- Cover over the drive of a small robot joint beside a coffee kettle. It gets splashed, wiped and knocked, and crews replace it with hand tools.
- Datum: the joint's front face and axis, with the side arm toward +x.
- It stands on a sloping cast rim that crosses the axis at 70.3 mm and rises at 40° toward +x. Outside, it must run on flush from a barrel 80 mm across.
- A foam gasket 2 mm thick lies on the rim. It seals when squeezed by about 30%, and is crushed by much more.
- M3 threads: two in the rim, 33 mm up the slope from the axis and 20 mm to each side. One at the back, 45 mm up, in a sleeve 73.6 mm across.
- Wires beneath bow up to 99 mm near the axis.
- No marks of making where guests look.
- 1,500 a year.

PC-ABS takes knocks, and at 1,500 a year an injection mould pays. The wall is 3 mm at the back, which leaves 0.2 mm to the sleeve, and thickens to about 4 mm where the back rounds into the top.

The gasket mustn't decide how far the screws pull. Two stops 6 mm across stand 1.4 mm below the rim, on the cast face. The foam is then squeezed from 2 to 1.4 mm, by 30%, however hard the screws are turned.

Both top screws sit at the bottom of wells 6.2 mm wide over a 2 mm floor, just above the stops, so they clamp solid plastic and don't bend the hood. The wells widen upward to leave the mould.

The mould opens square to the sloping rim. The back screw's countersunk hole lies across that direction, and drilling it afterwards saves a slide. The melt enters through a thin post inside the hood, so the gate's scar is hidden.

The part in FreeCAD (millimetres):

```python
"""Wrist cap, drawn with its rim on z = 0 and x up the slope. The origin lies 1.4 mm above the cast rim, square to it, from where the joint's axis crosses that rim."""

import math
import FreeCAD as App
import Part
from FreeCAD import Vector

SEAM_GAP, CROTCH = 0.5, 5  # between two barrels; radius inside the corner of a housing
CAP_WALL = 3
GASKET = 1.4
STOP_D = 6
CAP_SLANT, CAP_RISE = 40, 0.27  # the cap's seam, and its height over the branch axis in barrel radii
LUG_D = 10
WELL_D = 6.2
WELL_FLOOR = 2
CLEARANCE = {3: 3.4}
FLAT_HEIGHT = {3: 1.65}
SINK = 0.1
R, AXIS, TAIL_Z, LUG = 40, 59.5, 45, (33, 20)
# back of the hood, in barrel radii from where the axes cross, and how full the section is there
HOOD = [(-1, -0.8, 2), (-1, -0.5, 2), (-1, -0.2, 2), (-1, 0.12, 2), (-1, 0.45, 2), (-0.98, 0.78, 2.02), (-0.87, 1.03, 2.15),
        (-0.58, 1.13, 2.55), (-0.26, 1.17, 3.05), (0.05, 1.2, 3.3), (0.35, 1.21, 3.1), (0.6, 1.17, 2.55), (0.82, 1.06, 2.15), (0.98, 1.01, 2.02)]
NECK = R + CROTCH  # where the skin ends along the branch
LUGS = [Vector(LUG[0], side * LUG[1], 0) for side in (1, -1)]


def cap_seam(lift=0):
    seam = App.Placement(Vector(0, 0, AXIS + CAP_RISE * R), App.Rotation(Vector(0, 1, 0), -CAP_SLANT))
    return seam * App.Placement(Vector(0, 0, lift), App.Rotation())


def spline(points, first, last):
    """A cubic spline through points at the parameters 0, 1, 2..., with the given derivatives at its ends."""
    end = len(points) - 1
    poles = [points[0], points[0] + first / 3, *points[1:-1], points[-1] - last / 3, points[-1]]
    for _ in range(40):  # settles the inner poles until the curve meets every point
        for k in range(1, end):
            a = 1 / 4 if k == 1 else 1 / 6
            b = 1 / 4 if k == end - 1 else 1 / 6
            poles[k + 1] = (points[k] - poles[k] * a - poles[k + 2] * b) / (1 - a - b)
    curve = Part.BSplineCurve()
    curve.buildFromPolesMultsKnots(poles, [4] + [1] * (end - 1) + [4], [float(k) for k in range(end + 1)], False, 3)
    return curve.toShape()


def fan_section(r, back, up, full, drop=0):
    """A section in the plane through the inside corner and a point of the back; full: 2 is an ellipse, 3 is squarer."""
    pivot = Vector(NECK, 0, AXIS - NECK)
    way = Vector(back, 0, AXIS + up) - pivot
    far = way.Length
    way = way / far
    widest = NECK / (way.x ** 8 + way.z ** 8) ** (1 / 8)
    centre, steps, halves = pivot + way * widest - Vector(0, 0, drop), 16, []
    for high, n, side in ((far - widest, full, 1), (NECK - r - widest, 2, -1)):
        turns = [(math.cos(k * math.pi / steps), math.sin(k * math.pi / steps)) for k in range(steps + 1)]
        points = [centre + (way * (high * s) + Vector(0, side * r * c, 0)) / (abs(c) ** n + abs(s) ** n) ** (1 / n) for c, s in turns]
        tangent = way * (high * math.pi / steps)
        halves.append(spline(points, tangent, tangent * -1))
    return Part.Wire(halves)


def skin(wall=0):
    """One loft from the barrel's seam round the corner to the branch's band; with a wall, the room inside."""
    r, straight = R - wall, AXIS - NECK - SEAM_GAP
    backs = [(-r, -NECK, 2), *[(x * r, z * r, n) for x, z, n in HOOD], (NECK, r, 2)]
    backs = [(*back, straight * max(0, 1 - k / 4) ** 2) for k, back in enumerate(backs)]
    between = [(a + b) / 2 for a, b in zip(*backs[:2])]  # keeps the barrel straight beside its seam
    backs = [backs[0], between, *backs[1:]]
    return Part.makeLoft([fan_section(r, *back) for back in backs], True, False, False, 8)


def hood(wall=0, below=0):
    """The skin above the cap's seam, standing on z = 0."""
    shape = skin(wall).transformed(cap_seam(GASKET).inverse().toMatrix())
    return shape.common(Part.makeBox(400, 400, 200, Vector(-200, -200, -below)))


def cap_outside():
    part = hood()
    for p in LUGS:
        part = part.cut(Part.makeCone(WELL_D / 2, WELL_D / 2 + 0.5, 25, p + Vector(0, 0, WELL_FLOOR)))
        part = part.cut(Part.makeCylinder(CLEARANCE[3] / 2, 3 * WELL_FLOOR, p - Vector(0, 0, 1.5 * WELL_FLOOR)))
    return part


def cap_inside():
    part = hood(CAP_WALL, 1)
    for p in LUGS:
        part = part.cut(Part.makeCone(LUG_D / 2, LUG_D / 2 + 0.5, 25, p))
    return part


def gate_post():
    """The melt enters by this post inside the cap, so that no scar shows."""
    post = Part.makeCone(1.4, 1.8, 25, Vector(LUG[0], 0, -GASKET))
    return post.common(hood(CAP_WALL / 2, GASKET))


def cap_hole():
    """What drill and countersink take out for the screw at the tail."""
    m, depth, above = 3, CAP_WALL + 2, 0.15
    r = CLEARANCE[m] / 2
    countersink = round(m + 2 * (FLAT_HEIGHT[m] + SINK), 1)
    corners = [(0, above), (countersink / 2 + above, above), (r, r - countersink / 2), (r, 0.6 * r - depth), (0, -depth)]
    profile = Part.makePolygon([Vector(x, 0, z) for x, z in corners + corners[:1]])
    tool = Part.Face(profile).revolve(Vector(0, 0, 0), Vector(0, 0, 1), 360)
    place = App.Placement(Vector(-R, 0, TAIL_Z), App.Rotation(Vector(0, 1, 0), -90))
    return tool.transformed((cap_seam(GASKET).inverse() * place).toMatrix())


part = cap_outside().cut(cap_inside())
for p in LUGS:  # the screws clamp through these stops, not through the foam
    foot = p - Vector(0, 0, GASKET)
    stop = Part.makeCone(STOP_D / 2 - 0.1, STOP_D / 2, GASKET, foot)
    part = part.fuse(stop.cut(Part.makeCylinder(CLEARANCE[3] / 2, GASKET, foot)))
part = part.fuse(gate_post()).removeSplitter()
part = part.cut(cap_hole())

result = part.removeSplitter()
Part.show(result)
```
